A robot shows its state by lamps that wrap round its corners. Sizes are from the corner's vertical axis. The shell there is 3 mm thick; its skin has a radius of about 124 mm at the lamp's middle and leans in by 3°. Its window is 48 mm high at most. A dark bezel, as thick as the shell, fills the window and has two slanted openings for the light. The lens goes behind both and carries the lamp board: 88 x 42 mm, front face 98 mm from the axis, two holes 76 mm apart, held by 2.9 mm tapping screws. Towards the robot's middle another part ends 78.3 mm from the lamp's centre line. Racks may rub the corner; -10 to 45 °C. Each robot has two of this hand, so 1,600 a year are needed.

The lens is also the board's bracket, so it must be tough as well as clear: polycarbonate, injection moulded in one piece.

A backing 1.4 mm thick follows the corner's curve and reaches 6 mm past the window above and below, which gives the bond its area. Towards the robot's middle it stops 1.3 mm short of the neighbouring part.

Two raised fields fill the bezel's openings flush with the skin, so dirt finds only a narrow groove round them. They taper by 0.7° to leave the mould, from an outline that is 0.15 mm smaller all round at 92 mm from the axis. At the skin the groove is therefore wider: from about 0.3 mm at the lamp's ends to 0.55 mm at its middle.

Two posts hold the board about 21 mm behind the lens at the corner's middle, so that the light of single LEDs spreads before it reaches the fields. Their tapered holes take the tapping screws directly.

The model, in CadQuery:

```python
"""Lamp lens left. x runs round the corner, away from the robot's middle; y is up, from the floor; z is outward from the corner's vertical axis."""

import math
import cadquery as cq

HALF_LENGTH = 475
HALF_WIDTH = 340
END_R, CORNER_R = 550, 136
END_X = END_R - HALF_LENGTH  # centre of the front arc
CORNER_Y = HALF_WIDTH - CORNER_R
CORNER_X = math.sqrt((END_R - CORNER_R) ** 2 - CORNER_Y**2) - END_X
SKIRT_INSET = 7.5
SKIRT_Z1 = 70
WALL, DRAFT, BOND = 3, 3, 0.1
SHOULDER_Z = 193
SLOT_Z0 = 129
SLOT_Z1 = 177
LAMP_ANGLE, LAMP_START, LAMP_FLANGE = 45, -78, 4.5
LAMP_FIELDS = [
    [(-73, 155, 2), (-57, 141, 3), (49, 148, 4), (60, 173, 3), (-2, 173, 1), (-19, 158, 5), (-61, 156, 2), (-66, 164, 1)],
    [(-59, 161, 1.5), (-25, 163, 3), (-14, 173, 1), (-53, 173, 2)],
]
LAMP_BOARD_AT = (-8, 162, 98)
LAMP_POST_PITCH = 76
LAMP_POST_UP = 16.5


def polar(r, angle):
    return (r * math.cos(math.radians(angle)), r * math.sin(math.radians(angle)))


def rounded(points, z):
    """A polygon of (x, y, corner radius)."""
    wire = cq.Wire.makePolygon([cq.Vector(x, y, z) for x, y, _ in points], close=True)
    face = cq.Face.makeFromWires(wire)
    for x, y, r in points:
        if r:
            corner = min(face.Vertices(), key=lambda v: (v.Center() - cq.Vector(x, y, z)).Length)
            face = face.fillet2D(r, [corner])
    return cq.Workplane("XY").add(face.outerWire()).toPending()


def outline(half_length, half_width, end_r, corner_r, z):
    """Straight sides, arched ends and round corners."""
    y = half_width - corner_r
    x = half_length - end_r + math.sqrt((end_r - corner_r) ** 2 - y**2)
    turn = math.asin(y / (end_r - corner_r))
    tx, ty = x + corner_r * math.cos(turn), y + corner_r * math.sin(turn)
    return (
        cq.Workplane("XY", origin=(0, 0, z))
        .moveTo(-x, -half_width)
        .lineTo(x, -half_width)
        .tangentArcPoint((tx, -ty), relative=False)
        .tangentArcPoint((tx, ty), relative=False)
        .tangentArcPoint((x, half_width), relative=False)
        .lineTo(-x, half_width)
        .tangentArcPoint((-tx, ty), relative=False)
        .tangentArcPoint((-tx, -ty), relative=False)
        .tangentArcPoint((-x, -half_width), relative=False)
        .close()
    )


def plan(inset, z=0):
    return outline(*(v - inset for v in (HALF_LENGTH, HALF_WIDTH, END_R, CORNER_R)), z)


LEAN = math.tan(math.radians(DRAFT))
LAMP_PLANE = cq.Plane(
    origin=(-CORNER_X, -CORNER_Y, 0),
    xDir=(*polar(1, LAMP_ANGLE - 90), 0),
    normal=(*polar(-1, LAMP_ANGLE), 0),
)


def tub(depth):
    """The leaning wall of the body as a solid, so far under the skin."""
    return plan(SKIRT_INSET + depth - 10 * LEAN, SKIRT_Z1 - 10).extrude(SHOULDER_Z - SKIRT_Z1 + 10, taper=DRAFT)


def lamp_tub(depth):
    return cq.Workplane(obj=tub(depth).val().moved(cq.Location(LAMP_PLANE).inverse))


LAMP_POSTS = [(LAMP_BOARD_AT[0] + k * LAMP_POST_PITCH / 2, LAMP_BOARD_AT[1] + LAMP_POST_UP) for k in (-1, 1)]


def lens_backing(z):
    """It reaches 6 past the window above and below, but stops short of the neighbouring part."""
    return rounded(
        [(LAMP_START + 1, SLOT_Z0 - 6, 3), (-47, SLOT_Z0 - 6, 150), (54, 135, 14), (73, SLOT_Z1 + 6, 8), (LAMP_START + 1, SLOT_Z1 + 6, 3)],
        z,
    )


def make_lamp_lens_left():
    z = LAMP_BOARD_AT[2]

    # backing, bonded behind the shell
    part = lens_backing(60).extrude(80).intersect(lamp_tub(WALL + BOND))

    # the two lit fields
    skin = lamp_tub(0)
    for field in LAMP_FIELDS:
        lit = rounded(field, 92).offset2D(-0.15).extrude(36, taper=0.7)
        part = part.union(lit.intersect(skin))
    part = part.cut(lamp_tub(LAMP_FLANGE))

    # posts for the board
    post_end = lamp_tub(LAMP_FLANGE - 0.5)
    for x, y in LAMP_POSTS:
        at = cq.Vector(x, y, z)
        post = cq.Workplane(obj=cq.Solid.makeCone(2.9, 3.3, 30, at)).cut(cq.Solid.makeCone(1.25, 0.9, 30, at))
        part = part.union(post.intersect(post_end))
    return part


result = make_lamp_lens_left()
```
